A radio module in a mower's control panel is reached through a small opening that must be closed against rain, yet come open with a screwdriver, and the radio has to work through the cover; 20,000 a year. Heights count from the floor of the panel's recess, whose face is 2 mm higher: the recess is 68.6 x 29.6 mm with 7.3 mm corners, and has a bay about 4 mm deep in the middle of each long side and one of 2 mm at the right end. Two 2.9 mm screws go in at x ±27.5; a pocket of 43 x 22 mm lies in the middle with the radio's top at −4.6 mm, and a foam gasket 2 mm thick surrounds it on a seat at −1.3 mm.

Metal would block the radio, and the cover lies in the sun, so it is ASA like other outdoor plastics of this size. A 2 mm plate fills the recess flush, with 0.3 mm of gap all round. Resting on the recess's floor, it squeezes the gasket from 2 to 1.3 mm.

A rim of 42 x 21 mm, 1.5 mm thick, reaches 4 mm down into the pocket. It stiffens the thin plate along the gasket, keeps the foam from creeping inward, and still ends 0.6 mm above the radio.

The screw heads are sunk 0.9 mm, with 1.1 mm of plate left under them. A gasket sticks after a season, so the tabs in the two side bays each have a notch 5 mm wide and 1.5 mm deep at the end for a screwdriver. With the notch alone, the blade would find nothing to lift: the notch's wall is upright, and the tab lies flat on the bay's floor. So the underside of each tab has a relief 1 mm high and 5 mm wide that runs 2 mm inward from the notch; it ends 3.5 mm from the tab's tip, still within the 4 mm tab and clear of the gasket. The tab at the right end lets the hatch in one way round only. The gate sits on the free edge of the rim, where nobody sees it.

The model, in CadQuery:

```python
"""Hatch."""

import math
import cadquery as cq

DRAFT = 1.0
HATCH_W = 68
HATCH_L = 29
HATCH_SCREW = 27.5
HATCH_T = 2


def lean(height, degrees=DRAFT):
    """How far a drafted wall moves over that height."""
    return height * math.tan(math.radians(degrees))


def pad(w, l, z0, z1, r=1.0, draft=DRAFT):
    """A block with round corners, w by l at z0, that narrows toward z1."""
    less = lean(abs(z1 - z0), draft)
    start = cq.Sketch().rect(w, l).vertices().fillet(r)
    end = cq.Sketch().rect(w - 2 * less, l - 2 * less).vertices().fillet(max(r - less, 0.3))
    return (
        cq.Workplane("XY", origin=(0, 0, z0))
        .placeSketch(start, end.moved(cq.Location(cq.Vector(0, 0, z1 - z0))))
        .loft(ruled=True)
    )


def block(x0, x1, y0, y1, z0, z1):
    return cq.Workplane("XY", origin=(x0, y0, z0)).box(x1 - x0, y1 - y0, z1 - z0, centered=False)


# plate with a tab on each long side and one on the right
end_tab = (
    cq.Workplane("XY")
    .polyline([(9, HATCH_L / 2 - 1), (4, HATCH_L / 2 + 4), (-4, HATCH_L / 2 + 4), (-9, HATCH_L / 2 - 1)])
    .close()
    .extrude(HATCH_T)
)
side_tab = (
    cq.Workplane("XY")
    .polyline([(HATCH_W / 2 - 1, -7), (HATCH_W / 2 + 2, -3), (HATCH_W / 2 + 2, 3), (HATCH_W / 2 - 1, 7)])
    .close()
    .extrude(HATCH_T)
)
hatch = (
    cq.Workplane("XY")
    .box(HATCH_W, HATCH_L, HATCH_T, centered=(True, True, False))
    .edges("|Z")
    .fillet(7)
    .union(end_tab)
    .union(end_tab.rotate((0, 0, 0), (0, 0, 1), 180))
    .union(side_tab)
)

# locating rim underneath
rim = pad(HATCH_W - 26, HATCH_L - 8, 0.5, -4, 1.8).cut(pad(HATCH_W - 29, HATCH_L - 11, -5, 1, 0.8))
hatch = hatch.union(rim)

# screw holes with drafted head recesses
screw = (
    cq.Workplane("XZ")
    .polyline([(0, -1), (3.3 / 2, -1), (3.3 / 2, 1.1), (7 / 2 - lean(3 - 1.1), 1.1), (7 / 2, 3), (0, 3)])
    .close()
    .revolve(360, (0, 0), (0, 1))
)
for x in (HATCH_SCREW, -HATCH_SCREW):
    hatch = hatch.cut(screw.translate((x, 0, 0)))

notch = block(-2.5, 2.5, HATCH_L / 2 + 2.5, HATCH_L, -1, 3)  # notches to pry it up
relief = block(-2.5, 2.5, HATCH_L / 2 + 0.5, HATCH_L, -1, 1)  # reliefs that let the blade under the tabs
for tool in (notch, relief):
    hatch = hatch.cut(tool).cut(tool.rotate((0, 0, 0), (0, 0, 1), 180))

result = hatch
```
